The wrist of a 6 kg robot turns between two prongs 70 mm apart and houses a pair of mitre gears. Datum is where the bend axis z crosses the tool axis x. At z = 19 mm a gear unit's output, 48 mm across, drives the part: six M4 on a 27 mm circle, and a 4 mm dowel at 19 mm radius. Its fixed housing is 62 mm across, with a 62 × 70 × 4 mm seal round it. From the other side a bearing sleeve enters, with a 36 mm pilot and six M3 on a 43 mm circle, at z = -34. At x = 48 the tool's gear unit is mounted: 68 mm flange, eight M3 on a 62 mm circle, in pairs, 8° to either side of each diagonal. Behind it sits a bearing cap with a 30 mm pilot and a 50 × 4 mm flange, which a 3 mm dowel at 20 mm radius keeps from turning. Peak torque is 29 N m about z. Greases must not mix. IP65; 300 a year.

Three units meet in this part, and the gears run well only if their axes cross truly. I make it one casting: a drum 78 mm across and 68 mm wide, which leaves 1 mm to each prong, with a round nose toward the tool. It is sand cast in A356 on two cores, heat treated to T6 and milled from three sides.

A wall, 7.5 mm thick but 4 mm where the nose's 30 mm bore cuts into it, separates the bend gear's recess from the mitre gears and takes the drive screws. They go in from the far side through the 36 mm bore; on their 27 mm circle the heads measure 34 mm over all, so they pass. Their seats are sunk 4 mm into the wall.

That wall also hides one bearing seat from the other. A 12 mm datum bore is therefore reamed with the first seat and probed from the far side before the second is bored. A cap closes it and keeps the greases apart. A small notch marks zero.

CAD program (CadQuery, mm):

```python
"""Wrist body."""

import math
import cadquery as cq

FLAT, ALONG = "XY", "YZ"
WALL = 5  # cast walls
STOCK = 3  # machining stock on castings
PRINT = 20  # length of core prints
DRAFT = math.tan(math.radians(1.2))
PILOT = 0.02  # play of a pilot in its seat, where a support bearing must run in line with a reducer
TIGHT = 0.02
LEAD = 0.5  # lead-in chamfer
PITCH = {3: 0.5}
CLEAR = {4: 4.5}
NOTCH, NOTCH_LONG = 4, 5


def polar(r, angle):
    return r * math.cos(math.radians(angle)), r * math.sin(math.radians(angle))


def ring(pcd, count, start=0):
    return [polar(pcd / 2, start + 360 * k / count) for k in range(count)]


CUP_17_BODY, CUP_17_LENGTH, CUP_17_OUT = 62, 27, 48
CUP_17_OUT_HOLES = ring(27, 6, 30)
CUP_17_PIN_D, CUP_17_PIN_LONG, CUP_17_PIN_AT = 4, 8, (-19, 0)
CUP_14_FLANGE = 68
CUP_14_HOLES = ring(62, 4, 37) + ring(62, 4, 53)
SEAL_J5 = (62, 70, 4)
END_CAP, DATUM = (13, 4.5), 12  # the cap closes the reamed datum bore
MITRE_TEETH = 20
OCTAGON_WIDE = 46
PRONG_IN = 35
J5_FACE = OCTAGON_WIDE - CUP_17_LENGTH
WRIST_HUB_R, WRIST_HALF = 39, PRONG_IN - 1
J6_SEAT = 48
WRIST_FLOOR, SLEEVE_PILOT, J6_PILOT = 11.5, 36, 30
SUPPORT_SCREWS = ring(43, 6, 30)
J6_CAP_FLANGE, CAP_PIN_R, CAP_PIN_OUT = 4, 20, 2  # a dowel keeps the J6 bearing cap from turning
CAP_PIN_D, CAP_PIN_LONG, CAP_PIN_AT = 3, 8, polar(CAP_PIN_R, 180 / MITRE_TEETH)


def rod(*points):
    """A solid of revolution about Z, through (diameter, z), that is closed at both ends."""
    section = [(0, points[0][1]), *[(d / 2, z) for d, z in points], (0, points[-1][1])]
    return cq.Workplane("XZ").polyline(section).close().revolve(360, (0, 0), (0, 1))


def disc(d, z0, z1, plane=FLAT, points=((0, 0),)):
    """A cylinder at each point."""
    return cq.Workplane(plane).workplane(offset=z0).pushPoints(list(points)).circle(d / 2).extrude(z1 - z0)


def taps(size, mouth, end, plane, points):
    """Threaded holes, with the core drilled three pitches deeper."""
    core_end = end + math.copysign(3 * PITCH[size], end - mouth)
    return disc(size, mouth, end, plane, points).union(disc(size - PITCH[size], mouth, core_end, plane, points))


wrist_skin = rod(
    (2 * WRIST_HUB_R, -WRIST_HALF - STOCK),
    (2 * WRIST_HUB_R + 2 * DRAFT * WRIST_HALF, 0),
    (2 * WRIST_HUB_R, WRIST_HALF + STOCK),
).union(disc(CUP_14_FLANGE - 0.4, 0, J6_SEAT, ALONG))

gears = (
    disc(2 * (WRIST_HUB_R - WALL), 13 - WRIST_HALF, WRIST_FLOOR - STOCK)
    .cut(disc(J6_PILOT + 10, 20, J6_SEAT, ALONG))
    .union(disc(SLEEVE_PILOT - 2 * STOCK, -WRIST_HALF - STOCK - PRINT, WRIST_FLOOR - STOCK))
    .union(disc(J6_PILOT - 2 * STOCK, 0, J6_SEAT + STOCK + PRINT, ALONG))
)
# a wall keeps its grease from the gears'
reducer = disc(CUP_17_BODY + 2 - 2 * STOCK, J5_FACE + 2 + STOCK, WRIST_HALF + STOCK + PRINT)

J5_RECESS = rod(
    (SEAL_J5[1] + 2 * LEAD, WRIST_HALF),
    (SEAL_J5[1], WRIST_HALF - LEAD),
    (SEAL_J5[1], WRIST_HALF - SEAL_J5[2]),
    (CUP_17_BODY + 2, WRIST_HALF - SEAL_J5[2]),
    (CUP_17_BODY + 2, J5_FACE + 2),
    (CUP_17_OUT + PILOT + 2 * LEAD, J5_FACE + 2),
    (CUP_17_OUT + PILOT, J5_FACE + 2 - LEAD),
    (CUP_17_OUT + PILOT, J5_FACE),
)
WRIST_DATUM = disc(DATUM, J5_FACE, WRIST_FLOOR - STOCK - 1)
WRIST_CAP_SEAT = rod(
    (END_CAP[0] + 2 * LEAD, J5_FACE),
    (END_CAP[0], J5_FACE - LEAD),
    (END_CAP[0], J5_FACE - END_CAP[1]),
)
GEAR_ROOM = rod(
    (SLEEVE_PILOT + 2 * LEAD, -WRIST_HALF),
    (SLEEVE_PILOT, -WRIST_HALF + LEAD),
    (SLEEVE_PILOT, WRIST_FLOOR),
)
NOSE_BORE = (
    cq.Workplane("XY")
    .polyline([
        (J6_SEAT, 0),
        (J6_SEAT, 50.2 / 2),
        (J6_SEAT - J6_CAP_FLANGE, 50.2 / 2),
        (J6_SEAT - J6_CAP_FLANGE, J6_PILOT / 2 + LEAD),
        (J6_SEAT - J6_CAP_FLANGE - LEAD, J6_PILOT / 2),
        (9, J6_PILOT / 2),
        (9, 0),
    ])
    .close()
    .revolve(360, (0, 0), (1, 0))
)
J5_HOLES = disc(CLEAR[4], J5_FACE, WRIST_FLOOR - STOCK, FLAT, CUP_17_OUT_HOLES)
J5_SINKS = disc(7.5, WRIST_FLOOR, WRIST_FLOOR + 4, FLAT, CUP_17_OUT_HOLES)
SUPPORT_TAPS = taps(3, -WRIST_HALF, -WRIST_HALF + 8.5, FLAT, SUPPORT_SCREWS)
NOSE_TAPS = taps(3, J6_SEAT, J6_SEAT - 9, ALONG, CUP_14_HOLES)
WRIST_PIN = disc(CUP_17_PIN_D - TIGHT, J5_FACE, J5_FACE - CUP_17_PIN_LONG / 2, FLAT, [CUP_17_PIN_AT])
CAP_PIN_HOLE = disc(
    CAP_PIN_D - TIGHT,
    J6_SEAT - J6_CAP_FLANGE,
    J6_SEAT - J6_CAP_FLANGE - (CAP_PIN_LONG - CAP_PIN_OUT),
    ALONG,
    [CAP_PIN_AT],
)
# a notch in the rim marks zero
WRIST_MARK = (
    cq.Workplane("XY", origin=(0, WRIST_HUB_R - 2.5 + 1.25 * NOTCH, -WRIST_HALF))
    .slot2D(2.5 * NOTCH, NOTCH, 90)
    .extrude(NOTCH_LONG)
)

part = (
    wrist_skin
    .cut(gears)
    .cut(reducer)
    .intersect(cq.Workplane("XY").box(120, 120, 2 * WRIST_HALF))
)
for feature in (
    J5_RECESS, GEAR_ROOM, NOSE_BORE, J5_HOLES, J5_SINKS, SUPPORT_TAPS,
    NOSE_TAPS, WRIST_PIN, CAP_PIN_HOLE, WRIST_DATUM, WRIST_CAP_SEAT, WRIST_MARK,
):
    part = part.cut(feature)

result = part
```
